- Output shaft and last wheel of a light steering servo. Datum: its underside.
- Ball bearings: 5 x 9 x 2.5 from 0 to 2.5, on a fixed journal inside the gear; 6 x 10 x 2.5 from 10.4 to 12.9, in the cover. Both slip on, with 0.15 of axial play.
- Driving pinion: hardened, 11 teeth, module 0.5, 20°, profile shift +0.4, 10.8 mm away, from 2.0 to 7.1. Ratio 31:11. Above it, a wheel 14.7 across reaches 9.4.
- Case: 17.4 mm wide inside; top at 14.1, hole 6.3.
- Sensor coupler: within a round-ended outline of 6.6 x 4 mm, from 2.75 to 4.15.
- Stops: ribs from 7.05 up meet a 1.5 x 5 mm hard pin at 6 mm radius.
- Horn: 25 teeth, 6 mm, tip at 18.1; M3 screw, 6 deep.
- 1.02 N m at stall, 51 N sideways at the horn, 170 N on the pin.
- 50,000 a year.

Lightness and 1.02 N m point to aluminium 7075-T6, at about 3.3 g where steel would weigh 9 g. The gear is turned from bar, milled, hobbed, broached and anodised.

The wheel has 31 teeth, is 4.7 mm wide and 16.8 mm across the tips, nearly the full width of the case. A shift of +0.26 thickens the teeth and flattens their flanks. Even so, contact pressure at stall is about 820 MPa, so stalls must be short.

The lower bearing sits in a 9.01 mm recess, relieved so that the shoulder touches only its outer ring. The upper seat is 5.99 mm. The 6.5 mm neck passes the neighbouring wheel by 0.19 mm and ends 0.15 mm below the upper bearing.

Under the spline a 5.3 mm groove lets the broach's chips break off. Round the M3 thread it sees 1,020/26 = 39 MPa in torsion. A 7 x 4 mm pocket drives the coupler, and a hole 2.6 mm deep grips the stop pin.

The part in FreeCAD (millimetres):

```python
"""Output gear."""

import math
import FreeCAD as App
import Part
from FreeCAD import Vector

LEAD_IN = 0.3  # chamfer at the mouth of a seat
PRESSURE_ANGLE = 20
LAST_BACKLASH = 0.025
OUTPUT_WHEEL = (0.5, 31, 0.26, LAST_BACKLASH)
EDGE = 0.1  # chamfer on turned edges
PIN_PRESS = 0.02
RING_SLIP = 0.01  # each ball bearing is a slip fit on the output gear
UPPER_BEARING, UPPER_BEARING_Z = (6, 10, 2.5), 36.4  # MR106
OUTPUT_FLOAT = 0.15  # under the upper bearing, so that the case screws can't clamp the balls
LOWER_BEARING, OUTPUT_Z = (5, 9, 2.5), 26  # MR95
RING_T = 0.55
RELIEF = 0.25
TIP_Z, TIP_CHAMFER = 44.1, (0.45, 0.9)
SPLINE_TEETH, SPLINE_D, SPLINE_ROOT_D, SPLINE_L = 25, 5.95, 5.45, 4.2  # 25-tooth servo spline for a 6 mm horn
SPLINE_LAND = 0.11  # at tip and root of the straight flanks, which stand at 90 degrees
RUNOUT_D, RUNOUT_L = 5.3, 0.9  # groove under the spline, where the broach's chips break off
HORN_THREAD_D, HORN_THREAD_PITCH, HORN_THREAD_L, HORN_DRILL_L = 3, 0.5, 6, 7.5  # M3 horn screw
OUTPUT_HUB_D, OUTPUT_HUB_L, OUTPUT_WHEEL_T, OUTPUT_NECK_D = 11.4, 1.9, 4.7, 6.5
OUTPUT_SEAT_D, OUTPUT_RECESS_D = UPPER_BEARING[0] - RING_SLIP, LOWER_BEARING[1] + RING_SLIP
OUTPUT_L, OUTPUT_NECK_Z = TIP_Z - OUTPUT_Z, UPPER_BEARING_Z - OUTPUT_FLOAT - OUTPUT_Z
KEY_L, KEY_W, KEY_DEPTH = 7, 4, 1.8  # pocket for the sensor coupler
KEY_Z = LOWER_BEARING[2] + RELIEF
STOP_PIN_D = 1.5
STOP_PIN_R = 6
STOP_PIN_DEPTH = 2.6
STOP_HOLE_D = STOP_PIN_D - PIN_PRESS


def tan(degrees):
    return math.tan(math.radians(degrees))


def round_edges(part, d, z):
    """The circular edges of that diameter at that height."""
    circles = [e for e in part.Edges if isinstance(e.Curve, Part.Circle)]
    return [e for e in circles if abs(2 * e.Curve.Radius - d) < 0.12 and abs(e.Curve.Center.z - z) < 1e-4]


def tip_d(gear):
    module, teeth, shift, _ = gear
    return module * (teeth + 2 + 2 * shift)


def gear_outline(gear, z=0):
    """Involute teeth, 2.25 modules deep, the first one on +x."""
    module, teeth, shift, backlash = gear
    pitch_r, tip_r = module * teeth / 2, tip_d(gear) / 2
    root_r, base_r = tip_r - 2.25 * module, pitch_r * math.cos(math.radians(PRESSURE_ANGLE))
    thickness = module * (math.pi / 2 + 2 * shift * tan(PRESSURE_ANGLE)) - backlash

    def involute(r):
        angle = math.acos(min(base_r / r, 1))
        return math.tan(angle) - angle

    def flank(r, tooth, side):
        angle = 2 * math.pi * tooth / teeth + side * (thickness / 2 / pitch_r + involute(pitch_r) - involute(r))
        return Vector(r * math.cos(angle), r * math.sin(angle), z)

    foot_r = max(root_r, base_r)
    radii = [foot_r, (foot_r + tip_r) / 2, tip_r]
    outline = []
    for tooth in range(teeth):
        if foot_r > root_r:
            outline.append(Part.LineSegment(flank(root_r, tooth, -1), flank(foot_r, tooth, -1)))
        outline.append(Part.Arc(*[flank(r, tooth, -1) for r in radii]))
        outline.append(Part.Arc(flank(tip_r, tooth, -1), flank(tip_r, tooth, 0), flank(tip_r, tooth, 1)))
        outline.append(Part.Arc(*[flank(r, tooth, 1) for r in reversed(radii)]))
        if foot_r > root_r:
            outline.append(Part.LineSegment(flank(foot_r, tooth, 1), flank(root_r, tooth, 1)))
        outline.append(Part.Arc(flank(root_r, tooth, 1), flank(root_r, tooth + 0.5, 0), flank(root_r, tooth + 1, -1)))
    return Part.Face(Part.Wire([curve.toShape() for curve in outline]))


def spline_corners(z=0):
    """The serration's corners, with a groove on +x."""
    pitch, corners = 2 * math.pi / SPLINE_TEETH, []
    for tooth in range(SPLINE_TEETH):
        for d, middle in ((SPLINE_ROOT_D, tooth * pitch), (SPLINE_D, (tooth + 0.5) * pitch)):
            corners += [Vector(d / 2 * math.cos(a), d / 2 * math.sin(a), z) for a in (middle - SPLINE_LAND / d, middle + SPLINE_LAND / d)]
    return corners


def slot(length, width, z):
    """A slot along y, round at both ends."""
    r, y = width / 2, (length - width) / 2
    outline = [
        Part.LineSegment(Vector(r, -y, z), Vector(r, y, z)),
        Part.Arc(Vector(r, y, z), Vector(0, y + r, z), Vector(-r, y, z)),
        Part.LineSegment(Vector(-r, y, z), Vector(-r, -y, z)),
        Part.Arc(Vector(-r, -y, z), Vector(0, -y - r, z), Vector(r, -y, z)),
    ]
    return Part.Face(Part.Wire([curve.toShape() for curve in outline]))


wheel_top, spline_z = OUTPUT_HUB_L + OUTPUT_WHEEL_T, OUTPUT_L - SPLINE_L

# spline with its chamfered tip
corners = spline_corners(spline_z)
spline = Part.Face(Part.makePolygon(corners + corners[:1])).extrude(Vector(0, 0, SPLINE_L))
radial, axial = TIP_CHAMFER
tip_r = SPLINE_D / 2 - radial
spline = spline.common(Part.makeCone(tip_r + SPLINE_L * radial / axial, tip_r, SPLINE_L, Vector(0, 0, spline_z)))

# run-out groove, bearing seat, neck, wheel and hub
gear = spline.multiFuse([
    Part.makeCylinder(RUNOUT_D / 2, spline_z),
    Part.makeCylinder(OUTPUT_SEAT_D / 2, spline_z - RUNOUT_L),
    Part.makeCylinder(OUTPUT_NECK_D / 2, OUTPUT_NECK_Z),
    gear_outline(OUTPUT_WHEEL, OUTPUT_HUB_L).extrude(Vector(0, 0, OUTPUT_WHEEL_T)),
    Part.makeCylinder(OUTPUT_HUB_D / 2, OUTPUT_HUB_L),
]).removeSplitter()

# recess for the lower bearing: the shoulder touches the outer ring only
_, outside, width = LOWER_BEARING
gear = gear.cut(Part.makeCylinder(OUTPUT_RECESS_D / 2, width))
gear = gear.cut(Part.makeCylinder(outside / 2 - RING_T, KEY_Z))
gear = gear.makeChamfer(LEAD_IN, round_edges(gear, outside, 0) + round_edges(gear, OUTPUT_HUB_D, 0))
gear = gear.cut(slot(KEY_L, KEY_W, KEY_Z).extrude(Vector(0, 0, KEY_DEPTH)))
gear = gear.cut(Part.makeCylinder(STOP_HOLE_D / 2, STOP_PIN_DEPTH, Vector(STOP_PIN_R, 0, wheel_top - STOP_PIN_DEPTH)))
gear = gear.cut(Part.makeCone(STOP_HOLE_D / 2, STOP_HOLE_D / 2 + EDGE, EDGE, Vector(STOP_PIN_R, 0, wheel_top - EDGE)))

# thread for the horn screw
gear = gear.cut(Part.makeCylinder((HORN_THREAD_D - HORN_THREAD_PITCH) / 2, HORN_DRILL_L, Vector(0, 0, OUTPUT_L - HORN_DRILL_L)))
gear = gear.cut(Part.makeCylinder(HORN_THREAD_D / 2, HORN_THREAD_L, Vector(0, 0, OUTPUT_L - HORN_THREAD_L)))
gear = gear.cut(Part.makeCone(HORN_THREAD_D / 2, HORN_THREAD_D / 2 + EDGE, EDGE, Vector(0, 0, OUTPUT_L - EDGE)))

result = gear
Part.show(result)
```
